- Holds one side of a floating mower hood's tail to the chassis. The hood must be able to shift 2.5 mm in any direction, so that a bump can be sensed, and then return.
- Datum: the common mounting face; heights from the ground; mm.
- Chassis boss with a 4.2 mm screw at height 126. Hood wall with an M4 bolt at height 161. Within its notch the hood's skin is cut away below height 152; on both sides of the notch it runs down to height 124.
- Each screw tightens on a steel bush, Ø7 × 3.5 long. A steel plate, 19 × 38 × 1.5, lies under the lower head, centred on it; a Ø9 washer lies under the upper.
- The hood's notch is 27.2 wide and reaches height 180.
- Sun, rain, frost; it stays in view.
- 16,000 a year.

The strap is a spring and a weatherproof cover at once, so it is solid EPDM, pressed in a shut mould with a flat back.

It is 26 mm wide and runs from height 104 to 170. Under the screws it is 4 mm thick. The bushes are 3.5 mm long, so tightening squeezes the rubber by an eighth and no more, however hard the screw is driven. The holes are 6.76 mm and grip the 7 mm bushes.

The lower plate ends at height 145 and the upper washer begins at 156.5. The 11.5 mm of rubber between them does the flexing, and the 2.5 mm shift is less than a quarter of that length.

Sideways, a notch of 27.2 mm blocks that shift. The strap's lower end stands still with the chassis, and such a notch leaves the hood only 0.6 mm on each side, 1.9 mm too little. The hood's designer is therefore asked to widen the notch to 32 mm over its whole height, which leaves 3 mm on each side.

A rim 7 mm high surrounds two pockets. The lower pocket is 20 mm wide and keeps the 19 mm plate square; the upper one takes the washer. A bar of full height separates them.

The model, in CadQuery:

```python
"""Hood strap. Its z points aft, its y up."""

import cadquery as cq

STRAP_W = 26
STRAP_Z, STRAP_SCREWS_Z, STRAP_T, STRAP_RIM = (104, 170), (126, 161), 4, 7
STRAP_BUSH = (4.3, 7, 3.5)  # the screws draw up on these, and squeeze the rubber by an eighth


low, high = STRAP_Z
strap = (
    cq.Workplane("XY", origin=(0, (low + high) / 2, 0))
    .placeSketch(cq.Sketch().rect(STRAP_W, high - low).vertices().fillet(7))
    .extrude(STRAP_RIM, taper=2)
)
for z0, z1 in ((low + 2.5, 147), (150, high - 3)):
    pocket = (
        cq.Workplane(cq.Plane((0, (z0 + z1) / 2, STRAP_RIM + 0.1), (1, 0, 0), (0, 0, -1)))
        .placeSketch(cq.Sketch().rect(STRAP_W - 6, z1 - z0).vertices().fillet(3))
        .extrude(STRAP_RIM + 0.1 - STRAP_T, taper=3)
    )
    strap = strap.cut(pocket)
screws = (
    cq.Workplane("XY")
    .pushPoints([(0, z) for z in STRAP_SCREWS_Z])
    .circle(STRAP_BUSH[1] / 2 - 0.12)
    .extrude(STRAP_RIM, both=True)
)
strap = strap.cut(screws)

result = strap
```
